This is the rear wall of a welded box girder that spans two runways. A carriage hangs on two rails on its outside. Twenty a year.

Datum: the middle of the wall's length and height. The girder's floor and deck have their inner faces 163 mm below and above it, and its end flanges stand at ±1,850. Inside, ribs meet the wall at ±265, ±795 and ±1,325. Outside, rail seats 60 mm deep are welded on from 75 to 125 mm above and below the datum, to ±1,507; each comes in two lengths, with a 2 mm gap at mid-length. Beyond them, from ±1,560 to ±1,580, stand welded stop plates 300 mm high, each with a gusset to its end flange. They carry the carriage's own buffers, which reach 88 mm toward the middle. A position sensor sits at each of ±1,242, on the datum's height, with two M6 screws 20 apart along the girder that reach 9 mm in.

The carriage weighs 13 kN loaded. Its tilt pulls one rail and pushes the other with 8 kN at rest, and with an estimated 120 kN for an instant if the bridge hits its buffers.

Weight alone asks little: 13 kN over two walls of 326 x 12 mm is under 2 MPa in shear. What matters is the push and pull of the rails square to the wall. In a buffer stop the plate couldn't carry that by itself. The deep rail seats span from rib to rib and the wall joins them, so it needs sound welds on both faces. Only in the middle bay are the seats cut through, halfway between the ribs. There each end reaches out from its rib, and the unbroken rail and wall share the load across the gap. One of the carriage's two roller brackets on a rail brings 60 kN, through two rollers 76 mm apart: 30 kN x 227 mm = 6.8 kN m at each rib. A seat of 50 x 60 mm with a 126 mm strip of wall has a section modulus of 52,800 mm³, so it sees 129 MPa, and S235 this thick yields at 215. That counts on the wall, so the seats' welds must run right up to the gap. I take 12 mm S235.

The plate is 3,700 x 326 mm and fits between floor and deck, which lie over its edges. It is laser cut in one piece, so no butt weld crosses the rail seats.

The only holes are four M6 threads for the sensors. They go right through; 12 mm of thread takes the 9 mm of screw without nuts inside a closed girder.

CAD program (build123d, mm):

```python
"""Bridge back, drawn lying flat: x runs along the girder and y up it, from the middle of the wall; z = 0 is the outer face, and z points into the girder."""

from typing import NamedTuple
from build123d import *

BRIDGE_L = 3700
BRIDGE_H = 350
BRIDGE_T = 12
CROSS_STOP_X = 1560
BUFFER_L = 88
SWITCH = 40
SWITCH_SCREWS = 20
CROSS_TRIP = 250  # before the buffer; the carriage brakes from full speed in 215
CROSS_SWITCH_X = CROSS_STOP_X - BUFFER_L - CROSS_TRIP + SWITCH / 2
X, Y, Z = Vector(1, 0, 0), Vector(0, 1, 0), Vector(0, 0, 1)
BOTH = (1, -1)
UP = (Align.CENTER, Align.CENTER, Align.MIN)
METRIC = {5: (0.8, 5.5, 10, 8.5, 4), 6: (1, 6.6, 11, 10, 5), 8: (1.25, 9, 15, 13, 6), 10: (1.5, 11, 18, 16, 8),
          12: (1.75, 13.5, 20, 18, 10), 16: (2, 17.5, 26, 24, 14), 20: (2.5, 22, 33, 30, 17)}


class Holes(NamedTuple):
    at: list  # the mouths
    d: float
    depth: float
    way: Vector = -Z
    pitch: float = 0  # tapped
    blind: bool = False
    sink: tuple = ()  # counterbore: diameter, depth
    reamed: bool = False
    countersink: float = 0

    @property
    def core(self):
        return round(self.d - self.pitch, 1)

    @property
    def drilled(self):
        return self.depth + 3 * self.pitch


def tapped(m, at, depth, way=-Z, blind=False, pitch=None):
    return Holes(at, m, depth, way, pitch or METRIC[m][0], blind)


def spaced(pitch, count, middle=0):
    return [middle + pitch * (k - (count - 1) / 2) for k in range(count)]


def aim(origin, z, x=None):
    """A place whose own z points along z."""
    return Plane(origin, x_dir=x or (Y if abs(z.X) > 0.9 else X), z_dir=z).location


def drill(*sets):
    """Cuts sets of holes in the part that is being built."""
    for h in sets:
        with Locations(*[aim(p, h.way) for p in h.at]):
            Cylinder(h.d / 2, h.depth, align=UP, mode=Mode.SUBTRACT)
            if h.sink:
                Cylinder(h.sink[0] / 2, h.sink[1], align=UP, mode=Mode.SUBTRACT)
            if h.countersink:
                Cone(h.countersink / 2, 0, h.countersink / 2, align=UP, mode=Mode.SUBTRACT)
            if h.blind:
                Cylinder(h.core / 2, h.drilled, align=UP, mode=Mode.SUBTRACT)
                with Locations((0, 0, h.drilled)):
                    Cone(h.core / 2, 0, 0.3 * h.core, align=UP, mode=Mode.SUBTRACT)


def flat_bar(length, width, t, *holes, align=(Align.CENTER, Align.CENTER)):
    with BuildPart() as bar:
        with BuildSketch():
            Rectangle(length, width, align=align)
        extrude(amount=t)
        drill(*holes)
    return bar.part


def switch_screws(x, y, z, along=X):
    return [tuple(Vector(x, y, z) + along * d) for d in spaced(SWITCH_SCREWS, 2)]


BRIDGE_BACK_HOLES = [tapped(6, [p for s in BOTH for p in switch_screws(s * CROSS_SWITCH_X, 0, 0)], BRIDGE_T, Z)]

result = flat_bar(BRIDGE_L, BRIDGE_H - 2 * BRIDGE_T, BRIDGE_T, *BRIDGE_BACK_HOLES)
```
